Half of the top of a motion platform's deck. Two equal halves are butt-welded and ground flush to form the surface on which customers fix their test loads; four halves are needed a year.

- Beneath lies a welded frame of box beams. Its rim is a regular hexagon with outer faces 850 mm from the centre and corners at 30, 90, 150 degrees and so on.
- The plate is welded to the beams from below, along the rim's outside as well.
- The widest gap between beams, in the middle, is about 722 mm.
- Load: 1,500 kg, spread over the middle.
- Users drill it or weld fixtures on, so its face must be plain.
- Every kilogram here is carried by the legs.
- The cutting table takes plate up to 1,500 mm wide.

A hexagon that covers the rim is at least 1,700 mm wide, too much for the table, hence the halves. I divide it from the middle of one side to the middle of the opposite one. The seam then ends away from the corners, where the rim beams have their own joints, and both halves come from one drawing, 1,732 by 1,000 mm.

The sides lie 866 mm from the centre, so the plate overhangs the rim by 16 mm and gives the fillet weld underneath a ledge to sit on.

For thickness I treat the middle bay as a clamped disc 722 mm across with 15 kN spread over it. In 8 mm plate that gives about 56 MPa and 1 mm of sag, and each half weighs 82 kg. A load on small feet should stand over the beams. The plate is laser-cut S235 without holes: easy to drill, easy to weld.

The model, in CadQuery:

```python
"""Deck plate."""

import math
import cadquery as cq

DECK_R = 1000
DECK_T = 8
COS30 = math.cos(math.radians(30))


def at(angle, r):
    """A point at radius r, on the ray of that angle."""
    a = math.radians(angle)
    return (r * math.cos(a), r * math.sin(a))


def deck_outline():
    return [(DECK_R * COS30, 0), *[at(a, DECK_R) for a in (30, 90, 150)], (-DECK_R * COS30, 0)]


result = cq.Workplane("XY").polyline(deck_outline()).close().extrude(DECK_T)
```
